I need one post that does two jobs, 100 a year. Four per vehicle stand between two plastic decks whose facing sides are 70 mm apart. Each is held by an M6 screw through either deck, and the screws reach 15.4 mm into its ends. They are tightened to 1 N m, about 800 N of pull. A thruster hangs below the lower deck, and a knock on it can put 6.3 N m of bending into the post's lower end. These four are wet with salt water all season.

The fifth stands inside the hull and lifts a satellite antenna off a tray. An M6 screw reaches 16 mm up into it, and the antenna's M6 stud 12 mm down. Any height from 60 to 75 mm suits the antenna.

The deck gap sets the length at 70 mm, and that suits the antenna too, so one part serves both places. Acetal takes up little water, can't rust, and taps cleanly.

I use 20 mm bar at its own diameter, so the lathe only faces, chamfers, drills and taps. If the post took the whole 6.3 N m, bending would be 6,300 / 785 = 8 MPa, well within acetal's strength. The end faces carry the screw's 800 N at about 3 MPa.

Both ends have the same M6 thread, 19 mm deep, which clears the longest screw by 3 mm. So the post can't go in the wrong way up. About 23 mm of solid bar is left between the two drilled holes.

The model, in CadQuery:

```python
"""Post."""

import math
import cadquery as cq

FLOAT_H = 70
POST_D = 20
POST_THREAD = 19
PITCH = {3: 0.5, 4: 0.7, 5: 0.8, 6: 1}  # ISO 261 coarse


def tan(angle):
    return math.tan(math.radians(angle))


def section(*corners):
    """A half section (r, z) to revolve about z."""
    return cq.Workplane("XZ").polyline(corners).close()


def tapped(d, depth):
    """The room of a blind tapped hole, from z = 0 downward."""
    core, drilled = (d - PITCH[d]) / 2, depth + 3 * PITCH[d]
    return section(
        (0, 0),
        (d / 2, 0),
        (d / 2, -depth),
        (core, -depth),
        (core, -drilled),
        (0, -drilled - core / tan(59)),
    ).revolve(360, (0, 0), (0, 1))


thread = tapped(6, POST_THREAD)
post = (
    cq.Workplane("XY")
    .circle(POST_D / 2)
    .extrude(FLOAT_H)
    .edges("%CIRCLE")
    .chamfer(0.5)
    .cut(thread.translate((0, 0, FLOAT_H)))
    .cut(thread.rotate((0, 0, 0), (1, 0, 0), 180))
)

result = post
```
